A ball screw with a servo above it drives each lift of a metal printer. This part joins both to the lift's back plate. Origin: screw axis, at the bearing unit's flange face; x points to the plate.

- Plate: upright face at x = 52 mm.
- Bearing unit FK12, from below: body 36 mm, 17 mm long; four M4 on 44 mm. The screw's end reaches 43 mm up.
- Servo, shaft down: flange 60 mm square, spigot 50 × 3 mm, four M5 on 70 mm, shaft 30 mm long. Keep 5 mm between the shafts.
- Deck: underside 241 mm up. The servo, 128 mm long, is drawn out upward beneath it.
- Coupling: 30 mm across, 30 to 65 mm up. Its clamp screws, 36 and 59 mm up, are turned from the side away from the plate.
- Stop buffer below, M4 stud, at x = 32 mm.
- Thrust 724 N; torque 0.64 N m.
- Moving parts pass 34 mm to either side. Above 72 mm, a barrel's pan reaches x = −36 mm.
- 120 a year.

Screw and motor must share one axis, or the coupling bends at every turn. So one aluminium block holds both, and their seats are bored in line from the top in one set-up.

The height adds up from the shafts: 43 + 5 + 30 = 78 mm. That leaves 241 − 78 − 128 = 35 mm between servo and deck, 5 mm more than it takes to draw the shaft out. The bore is 36 mm for the lowest 19 mm, then 42 mm round the coupling. The wide part starts above the bearing unit's 17 mm body, and above its M4 threads, 13 mm deep, which would break into it. A window 30 mm wide, from 22 to 68 mm up, lets a key reach both clamp screws.

The block is 60 mm wide, which leaves 4 mm to the moving parts on each side. It ends at x = −31 mm, 5 mm short of the pan.

Four M6 screws hold it to the plate. The thrust's moment is 724 × 52 = 37.6 N m. The upper pair, 64 mm above the lower edge, takes it with about 590 N.

CAD program (OpenSCAD, mm):

```openscad
// Motor bracket, drawn in its place on the lift: the screw's axis is at x = 108, the bearing unit's flange face at z = 284.

$fn = 96;
eps = 0.01;

BUFFER_STUD = 4;
DECK_Z = [525, 545];
RAIL_HEIGHT = 16;
BUFFER = 15;
SCREW_AT = 108;
LIFT_X = [160, 175];
SADDLE_X = [LIFT_X[0] - RAIL_HEIGHT - 12, LIFT_X[0] - RAIL_HEIGHT];
SADDLE_TOP_STOP = 239;
ARM = 30;
// lengths: the motor draws its shaft out of the bracket with 5 to spare under the deck
LIFT_MOTOR = 128;
LIFT_SHAFT = 30;
BRACKET_Z = [SADDLE_TOP_STOP + ARM + BUFFER, DECK_Z[0] - LIFT_MOTOR - LIFT_SHAFT - 5];
FIXED_SEAT = 36;
COUPLING_ROOM = 42;
LIFT_SPIGOT = 50;

// Screwed joints: [diameter, length, clamped length, pitch]
BEARING_BOLTS = [4, 16, 6, 0.7];  // FK 12
LIFT_MOTOR_BOLTS = [5, 16, 6.5, 0.8];  // servo 60
BRACKET_BOLTS = [6, 25, 15, 1];
BEARING_CIRCLE = 44;
LIFT_MOTOR_CIRCLE = 70;

low = BRACKET_Z[0];
high = BRACKET_Z[1];
back = SCREW_AT - 31;

// A hole going up from z = 0.
module hole(d, depth) {
    translate([0, 0, -eps])
        cylinder(h = depth + eps, d = d);
}

// A seat with a 45 degree lead-in.
module bored(d, depth, lead = 0.5) {
    hole(d, depth);
    translate([0, 0, -eps])
        cylinder(h = lead + eps, r1 = d / 2 + lead + eps, r2 = d / 2);
}

// A tapped hole, three pitches deeper than its screw reaches.
module tapped(bolt) {
    hole(bolt[0], ceil(bolt[1] - bolt[2] + 3 * bolt[3]));
}

// Places four children evenly round a bolt circle.
module bolt_circle(diameter) {
    for (a = [45 : 90 : 315])
        rotate([0, 0, a])
            translate([diameter / 2, 0, 0])
                children();
}

// Way to the coupling's screws, through the back wall.
module coupling_window(width = 30, r = 6.5) {
    z0 = low + 22;
    z1 = high - 10;
    translate([back - eps, 0, (z0 + z1) / 2])
        rotate([90, 0, 90])
            linear_extrude(SCREW_AT - back + eps)
                offset(r = r)
                    square([width - 2 * r, z1 - z0 - 2 * r], center = true);
}

difference() {
    translate([back, -30, low])
        cube([LIFT_X[0] - back, 60, high - low]);

    // bearing side
    translate([SCREW_AT, 0, low]) {
        bored(FIXED_SEAT, high - low);
        bolt_circle(BEARING_CIRCLE) tapped(BEARING_BOLTS);
    }

    // motor side
    translate([SCREW_AT, 0, high])
        mirror([0, 0, 1]) {
            hole(COUPLING_ROOM, high - low - 19);
            bored(LIFT_SPIGOT, 4);
            bolt_circle(LIFT_MOTOR_CIRCLE) tapped(LIFT_MOTOR_BOLTS);
        }

    coupling_window();

    translate([(SADDLE_X[0] + SADDLE_X[1]) / 2 + 2, 0, low])
        hole(BUFFER_STUD, 9);

    for (y = [-20, 20], z = [low + 14, high - 14])
        translate([LIFT_X[0], y, z])
            rotate([0, -90, 0])
                tapped(BRACKET_BOLTS);
}
```
